Design the tail of a quadcopter: it closes the body and holds the battery plug and radio parts. Datum: foot of the two rear posts, on the middle plane; y to the rear, z up, mm.

The posts are 5 across, 25.4 apart and 30.5 tall, between two metal plates; the upper plate ends at y = 4.4. Blades pass 21.5 from the middle plane.

It carries an XT60E1-M plug (body 15.6 x 8.2, one side bevelled 2.2, M2.5 screws 20.6 apart), reachable from above and behind; a stub aerial 11 across and 10 long with a view to the rear; a receiver 16 x 12 x 3 inside; and a crosswise aerial 36 long and 2.8 thick, with a hub 3.4 thick over its middle 10, that must not walk out. A tray 28.6 wide hinges at y 47.5, z 5.1 on M2 screws with 5 mm washers, held by friction. It must survive crashes and daily unplugging. 10,000 a year.

A tail that is hit in every bad landing should flex, so it is one polyurethane moulding, with 0.6 degrees of draft. A core from below forms the hollow, and two slides form the sides.

Sleeves slip over the posts: 5.1 mm at mid-height, widening with the draft both ways. The block is trapped between the plates and needs no screws of its own. Roof and back are 2.8 mm thick, the sides 2.2 mm at the foot.

Two 45-degree slopes face up and back. The upper has the plug's keyed opening with 0.2 mm of play; its screw holes are drilled afterwards. The lower has a 10.8 mm hole that grips the 11 mm stub.

Two ears carry the tray, 28.8 mm apart. Flat seats, 1.2 mm deep, take the washers, and squeezing the soft ear gives the friction. The crosswise aerial enters through 5 x 3.8 mm slots and snaps forward into 2.6 mm seats that pinch it.

The model, in build123d:

```python
"""Tail block."""

import math
from build123d import *

SIDES = (1, -1)
COS45 = math.sqrt(0.5)
M2_CLEAR = 2.2
M25_CLEAR = 2.7
LEAD_IN, PLAY, SQUEEZE = 0.5, 0.2, 0.2  # where the plastics go together, and how much they give where they grip
DRAFT = 0.6  # of the polyurethane mouldings
LEAN = math.tan(math.radians(DRAFT))
PLATE_T = 3
ARM_T = 7.5
SHORT_STANDOFF = 20
BAY = ARM_T + PLATE_T + SHORT_STANDOFF  # clear height of nose and tail
SIDE = 17.4
POST_X = 12.7
LUG_R = SIDE - POST_X
TAIL_WALL, TAIL_SIDE, SLEEVE_BORE = 2.8, 2.2, 5.1  # roof and back, sides, the narrowest of each bore
ROOF_FOOT, ROOF_RISE, PLUG_RUN, TAIL_DROP, BACK_RUN = (4.6, 32.7), 10.7, 11.2, 11.5, 10.5  # all slopes are 45 degrees
PEAK = (ROOF_FOOT[0] + ROOF_RISE, ROOF_FOOT[1] + ROOF_RISE)
EAVE = (PEAK[0] + PLUG_RUN, PEAK[1] - PLUG_RUN)
KNEE = (EAVE[0] + TAIL_DROP * LEAN, EAVE[1] - TAIL_DROP)
HEEL = (KNEE[0] + BACK_RUN, KNEE[1] - BACK_RUN)
HINGE = (47.5, HEEL[1] / 2)
AERIAL_SLOT, AERIAL_SLOT_L, AERIAL_SLOT_W = (39.6, 4.8), 5, 3.8
WHIP_D = 2.8
AERIAL_SHIFT = 3.1  # from the slot to its seat, past a neck 0.9 narrower than the whip
AERIAL_SEAT = (AERIAL_SLOT[0] - AERIAL_SHIFT, AERIAL_SLOT[1])
PLUG_FACE = Plane((0, PEAK[0] + PLUG_RUN / 2, PEAK[1] - PLUG_RUN / 2), (1, 0, 0), (0, 1, 1))
BACK_FACE = Plane((0, KNEE[0] + BACK_RUN / 2, KNEE[1] - BACK_RUN / 2), (1, 0, 0), (0, 1, 1))
PLUG_W = 15.6
PLUG_H = 8.2
PLUG_KEY = 2.2
PLUG_SCREWS = 20.6
PLUG_PLAY = 0.2
STUB_D = 11
HOLDER_W = 28.6
FORK_W, PIVOT_SEAT_D, PIVOT_SEAT_DEEP = HOLDER_W + PLAY, 5.4, 1.2  # flat seats for the washers


def rounded(corners, radius=0):
    """A polygon; each corner takes its own radius (its third number) or the common one."""
    points, bends = [Vector(*c[:2]) for c in corners], []
    for before, at, after, corner in zip(points[-1:] + points, points, points[1:] + points[:1], corners):
        into, out = (at - before).normalized(), (after - at).normalized()
        back = (corner[2] if len(corner) > 2 else radius) * math.tan(math.radians(into.get_angle(out)) / 2)
        bends.append((at - into * back, at + out * back, into))
    with BuildSketch() as shape:
        with BuildLine():
            for (start, end, into), following in zip(bends, bends[1:] + bends[:1]):
                if (end - start).length > 1e-6:
                    TangentArc(start, end, tangent=into)
                Line(end, following[0])
        make_face()
    return shape.sketch


def both_sides(half):
    """The corners of a symmetric outline, from those of its left half."""
    whole = half + [(-x, *rest) for x, *rest in half[-2:0:-1]]
    return [c for k, c in enumerate(whole) if c[0] or c[1] != whole[k - 1][1]]


def plug_outline(grow=0):
    """The keyed section of an XT60."""
    w, h = PLUG_W / 2 + grow, PLUG_H / 2 + grow
    return rounded([(-w, -h), (w - PLUG_KEY, -h), (w, PLUG_KEY - h), (w, h - PLUG_KEY), (w - PLUG_KEY, h), (-w, h)], 0.5)


UP = (0, 0, 1)


def tail_room(reach=2 * LUG_R):
    """The tail block's hollow, with the throat between its sleeves and the fork between its ears; it runs on by reach in front and behind."""
    slant, mitre, sleeve = TAIL_WALL / COS45, TAIL_WALL * math.tan(math.radians(22.5)), LUG_R - BAY * LEAN
    lip, flare, end = (HEEL[0] - slant / 2, HEEL[1] - slant / 2), math.tan(math.radians(30)), HINGE[0] + reach
    plan = [(0, -reach), (POST_X + sleeve, -reach), (POST_X + sleeve, -3 * sleeve * flare), (POST_X - sleeve, -sleeve * flare, sleeve - PLAY), (POST_X - sleeve, sleeve, sleeve - PLAY),
            (SIDE - TAIL_SIDE, sleeve, 1), (SIDE - TAIL_SIDE, lip[0] - 1, 0), (0, lip[0] - 1)]
    side = [(-reach, 0), (lip[0], 0), lip, (KNEE[0] - TAIL_WALL, KNEE[1] - mitre), (EAVE[0] - TAIL_WALL, EAVE[1] - mitre),
            (PEAK[0], PEAK[1] - slant), (ROOF_FOOT[0] + slant - ROOF_FOOT[1] + BAY, BAY), (-reach, BAY)]
    with BuildPart() as room:
        extrude(rounded(both_sides(plan)), PEAK[1], UP, taper=DRAFT)
        extrude(Plane.YZ * rounded(side), 2 * SIDE, both=True, mode=Mode.INTERSECT)
    with BuildPart() as fork:
        extrude(Plane.XZ.offset(-end) * rounded(both_sides([(0, 0), (FORK_W / 2, 0), (FORK_W / 2 - 2 * HEEL[1] * LEAN, 2 * HEEL[1]), (0, 2 * HEEL[1])])), end)
        extrude(Plane.YZ * rounded([(lip[0] - 2, 0), (end, 0), (end, HEEL[1]), HEEL, lip, (lip[0] - 2, lip[1] + 2)]), SIDE, both=True, mode=Mode.INTERSECT)
    return room.part + fork.part


end, mouth = HINGE[0] + HINGE[1], SLEEVE_BORE / 2 + BAY / 2 * LEAN
outside = [(-LUG_R, 0, 0), (end, 0, HINGE[1] - 0.1), (end, HEEL[1], HINGE[1] - 0.1), HEEL, KNEE, EAVE, PEAK, ROOF_FOOT, (ROOF_FOOT[0], BAY), (-LUG_R, BAY)]
bore = [(0, 0), (mouth + LEAD_IN, 0), (mouth, LEAD_IN), (SLEEVE_BORE / 2, BAY / 2), (mouth, BAY), (0, BAY)]
with BuildPart() as tail:
    extrude(Plane.YZ * rounded(outside), SIDE, both=True)
    fillet(tail.edges().filter_by(Axis.Z).group_by(Axis.Y)[0], LUG_R)
    add(tail_room(), mode=Mode.SUBTRACT)
    for s in SIDES:  # sleeves for the long standoffs, cored from both ends
        revolve(Pos(s * POST_X, 0) * (Plane.XZ * rounded(bore)), Axis((s * POST_X, 0, 0), UP), mode=Mode.SUBTRACT)
    extrude(PLUG_FACE * plug_outline(PLUG_PLAY), TAIL_WALL, -PLUG_FACE.z_dir, mode=Mode.SUBTRACT)
    with Locations(PLUG_FACE):
        with Locations(*[(s * PLUG_SCREWS / 2, 0) for s in SIDES]):
            Hole(M25_CLEAR / 2, TAIL_WALL)
    with Locations(BACK_FACE):  # for the video aerial
        CounterSinkHole((STUB_D - SQUEEZE) / 2, STUB_D / 2 + LEAD_IN / 2, TAIL_WALL, counter_sink_angle=90)
    with BuildSketch(Plane.YZ):  # the T aerial goes through the slots, and snaps forward into their seats, which grip it
        with Locations(AERIAL_SLOT):
            SlotOverall(AERIAL_SLOT_L, AERIAL_SLOT_W)
        with Locations(AERIAL_SEAT):
            Circle((WHIP_D - SQUEEZE) / 2)
    extrude(amount=SIDE, both=True, mode=Mode.SUBTRACT)
    with Locations(*[Location((s * SIDE, *HINGE), (0, s * 90, 0)) for s in SIDES]):
        CounterBoreHole(M2_CLEAR / 2, PIVOT_SEAT_D / 2, PIVOT_SEAT_DEEP, SIDE)

result = tail.part
```
